Inside a powered therapy glove, hard plastic plates lie under the back of each finger, which is 2 mm knit-faced neoprene. This part keeps them, and the moving joint between them, off the skin at either end of the finger's chain.

Take Y = 0 at the middle of the first plate, with Y running toward the end of the chain.

- The first plate is 12 mm wide and reaches to Y = 8.7. A neighbouring piece covers its other half and meets this one at Y = 0.
- The second plate is also 12 mm wide, with 4 mm corners. It ends at Y = 41.5 at the most, and at 36.5 at the tips of short digits.
- Both stand 0.9 mm proud of the cloth.
- Between them the finger bends up to 70°, for 100,000 strokes.
- At the fingertip the glove's back is 24 mm wide, and ends in a half circle at Y = 45 or more.
- It sees sweat and wiping, and has to be soft and safe on skin.
- 300,000 a year, at next to no cost.

Something soft that bends 70° with the glove, and costs almost nothing, is already on the cutting table: offcuts of the glove's own 2 mm knit-faced neoprene. Using them also adds no new material to the skin tests. A die cuts each piece in one stroke.

The outline follows what it covers. It is 43.1 mm long, so it laps the farther plate position by 1.6 mm; at the tips of short digits it simply laps more. One pattern then does for every digit and both ends.

At Y = 0 it is 20 mm wide, 4 mm more than the plate on each side, and square enough to butt against its neighbour. It narrows to 15 mm at the far end, with corners of 5.5 mm radius. These run round the plate's 4 mm corners and keep the lining inside the rounded fingertip. There are no holes, because the plates are to be covered completely.

The model, in CadQuery:

```python
"""End lining."""

import cadquery as cq

CLOTH = 2  # knit-faced neoprene
LONG_END = (24, 12, 0.5, 0.65)
BLOCK_L = 18
CATCHES = {"inlet": (11.2, 17.8), "block": (1.1, 16.9), "cap": (1.1, 7.7)}
FOOT_TOE = 0.8
SLOT_R = 0.8
LINING_W, LINING_END_W, LINING_R, PAD_LAP = 20, 15, 5.5, 1.6  # soft linings cover the plates and the joints between them, and lap each plate all round
END_LINING_L = BLOCK_L / 2 + LONG_END[0] + CATCHES["cap"][1] + FOOT_TOE + PAD_LAP


def end_lining_pattern():
    """From the middle of the first plate, at Y = 0, to beyond the second."""
    return (
        cq.Sketch()
        .polygon([
            (-LINING_W / 2, 0),
            (LINING_W / 2, 0),
            (LINING_END_W / 2, END_LINING_L),
            (-LINING_END_W / 2, END_LINING_L),
            (-LINING_W / 2, 0),
        ])
        .vertices(">Y")
        .fillet(LINING_R)
        .reset()
        .vertices("<Y")
        .fillet(SLOT_R)
        .reset()
    )


pattern = end_lining_pattern()
thickness = CLOTH

result = cq.Workplane("XY").placeSketch(pattern).extrude(-thickness)
```
